A sliding vehicle door hangs on two linear guides, and this part seats the upper one. The guide rail is 666 mm long and 20 mm wide, held by five M5 screws at 120 mm pitch that reach 11 mm into the seat. Buffers with 8 mm long M5 studs stand 339 mm either side of its middle. The door's two aluminium uprights are 40 mm wide, centred 342 mm to one side of that middle and 325 mm to the other. Someone leaning on the open door can put 500 N on the guide. The seat has to be flat, and its guide must run parallel to the lower one. It takes 100 a year.

Between the uprights the bar spans 627 mm. With 500 N in the middle it sees 78 N m, and a flat bar of 40 × 12 mm carries this at 93 MPa through a screw hole, before counting the stiffness of the steel guide rail itself.

Aluminium 6063-T6 welds to the uprights. The 12 mm thickness gives the screws their 11 mm of thread, and 40 mm of width leaves 10 mm beside each edge of the guide for lining it up.

The bar is sawn to 690 mm, which takes in both buffers and laps each upright. Welding would pull a finished seat out of true, so the face is milled and the seven M5 holes are tapped only on the welded door frame. Powder coating comes after, with the seat and threads masked.

The model, in CadQuery:

```python
"""Upper rail bar."""

import cadquery as cq

BOTH = (1, -1)
SLIDE = 590
RAIL_BAR_T = 12
RAIL_BAR_L = 690
GUIDE_PITCH = 120
GUIDE_SCREWS = 5
GUIDE_BLOCK = (76, 44, 30)
BUFFER_D = 12
GUIDE_L = SLIDE + GUIDE_BLOCK[0]

UPPER_BAR = (40, RAIL_BAR_T)
GUIDE_POINTS = [(k - (GUIDE_SCREWS - 1) / 2) * GUIDE_PITCH for k in range(GUIDE_SCREWS)]
BUFFER_POINTS = [s * (GUIDE_L + BUFFER_D) / 2 for s in BOTH]

result = (
    cq.Workplane("XY")
    .box(*UPPER_BAR, RAIL_BAR_L)
    .faces("<Y")
    .workplane(origin=(0, 0, 0))
    .pushPoints([(0, u) for u in GUIDE_POINTS + BUFFER_POINTS])
    .hole(5)
)
```
